Guide for the pull rod of a spring balancer. Distances are from the front face of the barrel's nose.

- The rod is hard-chromed, 49.92 mm across, and slides 242 mm.
- The sleeve sits in a 100 mm bore, 43 mm deep, and is held by six M8 screws on a 126 mm circle.
- Inside, a spring leaves 162 mm free. The piston on the rod's end comes forward to 253 mm behind the face, and goes back until its rear edge is 531 mm behind it. It must not rub on the barrel, which leaves 2 mm round it at the least.
- A 50 x 65 x 8 lip seal keeps dust out. With the rod fully in, its eye, 48 mm across, stops 3 mm in front of the face; the seal must still lie on ground rod.
- Quantity: 1,200 yearly.

Only this sleeve guides the rod, so its length matters most. It reaches 150 mm into the barrel and bears on 136 mm of rod. With 0.08 mm of play, a piston whose rear edge is 381 mm behind its inner end can stray 0.04 + 0.08 x 381 / 136 = 0.26 mm, well inside the 2 mm it has. There are still 103 mm to the piston at full stroke.

Continuously cast ductile iron bar is sound throughout and runs well against chrome, so no separate bush is needed. The sleeve is turned: 70 mm outside, which leaves a 10 mm wall, then a 99.95 mm pilot and an 8 mm flange of 148 mm for the screws.

The seal lies 14 mm deep in a 65 mm recess. That leaves about 7 mm of whole rod in front of it when the rod is in, and the eye's neck can dip into the recess instead of hitting the flange.

CAD program (FreeCAD, mm):

```python
"""Guide sleeve."""

import math
import FreeCAD as App
import Part
from FreeCAD import Vector

SLIP = 0.05
CLEARANCE = {8: 9}


def polar(r, angle):
    return r * math.cos(math.radians(angle)), r * math.sin(math.radians(angle))


def ring(d, count, first=0):
    return [polar(d / 2, first + 360 * k / count) for k in range(count)]


BARREL_WALL = 335
BARREL_NOSE = 378
GUIDE_PILOT = 100
ROD_D = 50
WIPER_D, WIPER_Z = 65, -14  # it lies deep in the guide, where the rod is still whole when it is fully in

edge = 1
shoulder = BARREL_WALL - BARREL_NOSE
pilot = (GUIDE_PILOT - SLIP) / 2
rod = ROD_D / 2
wiper = WIPER_D / 2

# Half section as (r, z), with its outer corners chamfered
GUIDE = [
    (rod + edge, -150),
    (35 - edge, -150), (35, -150 + edge),
    (35, shoulder),
    (pilot - edge, shoulder), (pilot, shoulder + edge),
    (pilot, 0),
    (74 - edge, 0), (74, edge),
    (74, 8 - edge), (74 - edge, 8),
    (wiper + edge, 8), (wiper, 8 - edge),
    (wiper, WIPER_Z),
    (rod + edge, WIPER_Z), (rod, WIPER_Z - edge),
    (rod, -150 + edge),
]


def turned(section):
    """Revolves a half section of (r, z) about the Z axis."""
    points = [Vector(r, 0, z) for r, z in section]
    half = Part.Face(Part.makePolygon(points + points[:1]))
    return half.revolve(Vector(0, 0, 0), Vector(0, 0, 1), 360)


holes = [Part.makeCylinder(CLEARANCE[8] / 2, 10, Vector(x, y, -1)) for x, y in ring(126, 6)]

result = turned(GUIDE).cut(holes)
Part.show(result)
```
